This plate is the floor of a small indoor robot of up to 400 g; everything stands on it or hangs from it. Sizes are in mm: x forward, y left, wheel axle at x = -14.

- Ribs, 3 thick, have feet 5 wide at x/±y: -13.5/30, 21/35, 40/35, 62/22. The last two also hang down outside the plate, from y = ±41.8 and ±30.3.
- Drive cheeks, 3 thick, at y = ±11.5, have feet 10 wide at x = -40 and 6 wide at -8.
- All feet are 2.7 long and mustn't stand proud.
- M3 screws pass at (-21.5, 0), (72, 0), (-21.5, ±11.5), (77, ±14), (-44, ±20), (32, ±14.9).
- Plugs of 5.9 x 4.5 pass at (-48, ±28), one of 7.5 x 3.8 at (-22, -25).
- Room: x from -70 to 90, y to ±55.
- 1,500 a year, assembled by children; no money for tooling.

The job is mostly positions: twelve feet, ten screws and three plug holes in one plane. Laser-cut MDF puts them all in place in one pass, without tooling. 3 mm hides the 2.7 mm feet.

Mortises are 0.3 mm larger than the feet both ways, so a child can push the joints together. Screw holes are 3.2 mm. The plug holes are 8 x 6 mm with 1.5 mm corners, one size for both kinds of plug.

The plate is 147 mm long. It is 83 mm wide along the middle, which leaves 0.3 mm to the hanging rib at x = 40 and 3.9 mm of sheet outside the mortises at y = ±35. At x = 62 it narrows to 60 mm for the other hanging rib. Arcs join the two widths and round off the tail, where about 4.5 mm of sheet remains outside the plug holes.

The model, in CadQuery:

```python
"""Base plate."""

import cadquery as cq

SHEET = 3  # MDF
PLAY = 0.3  # of a tenon in its mortise
M3_HOLE = 3.2
BASE_HALF = 41.5
NECK_HALF = 30  # at the head rib
BASE_TAIL, BASE_NOSE = -64, 83
LEAD_HOLE = (8, 6, 1.5)  # length, width and corner; a two-way plug passes it
MOTOR_LEAD, BATTERY_LEAD = (-48, 28), (-22, -25)
TENON_W = 5
FRAME_SCREW_X, NOSE_SCREW_X = -21.5, 72  # on the centre line and over the cheeks; on the centre line at the nose
REAR_RIB_X, WING_RIB_X, THORAX_RIB_X, HEAD_RIB_X = -13.5, 21, 40, 62
RIB_TENONS = {REAR_RIB_X: 30, WING_RIB_X: 35, THORAX_RIB_X: 35, HEAD_RIB_X: 22}  # their y
DRIVER_X = -44
DRIVER_SCREW_Y = 20
STANDOFF_L = 20
CHEEK_Y = (STANDOFF_L + SHEET) / 2
CHEEK_TENONS = [(-40, 10), (-8, 6)]  # x and width
CASTOR_X = 77
CASTOR_SCREW_Y = 14
CELL_PITCH = 14.9
HOLDER_X = 32
SIDES = (1, -1)


def pair(at):
    return [(at[0], side * at[1]) for side in SIDES]


base = (
    cq.Workplane("XY")
    .moveTo(BASE_NOSE, 0)
    .radiusArc((BASE_NOSE - 2, 18), -80)
    .radiusArc((HEAD_RIB_X + 3, NECK_HALF), -20)
    .lineTo(HEAD_RIB_X - 4, NECK_HALF)
    .radiusArc((THORAX_RIB_X + 3, BASE_HALF), -22)
    .lineTo(-38, BASE_HALF)
    .radiusArc((-59, 27), -23)
    .radiusArc((BASE_TAIL, 0), -75)
    .mirrorX()
    .extrude(SHEET)
)

rib_mortises = [point for at in RIB_TENONS.items() for point in pair(at)]
base = base.pushPoints(rib_mortises).rect(SHEET + PLAY, TENON_W + PLAY).cutThruAll()
for x, width in CHEEK_TENONS:
    base = base.pushPoints(pair((x, CHEEK_Y))).rect(width + PLAY, SHEET + PLAY).cutThruAll()

screws = [
    (FRAME_SCREW_X, 0),
    (NOSE_SCREW_X, 0),
    *pair((FRAME_SCREW_X, CHEEK_Y)),
    *pair((CASTOR_X, CASTOR_SCREW_Y)),
    *pair((DRIVER_X, DRIVER_SCREW_Y)),
    *pair((HOLDER_X, CELL_PITCH)),
]
base = base.pushPoints(screws).circle(M3_HOLE / 2).cutThruAll()

length, width, corner = LEAD_HOLE
leads = (
    cq.Workplane("XY")
    .pushPoints([*pair(MOTOR_LEAD), BATTERY_LEAD])
    .rect(length, width)
    .extrude(SHEET)
    .edges("|Z")
    .fillet(corner)
)

result = base.cut(leads)
```
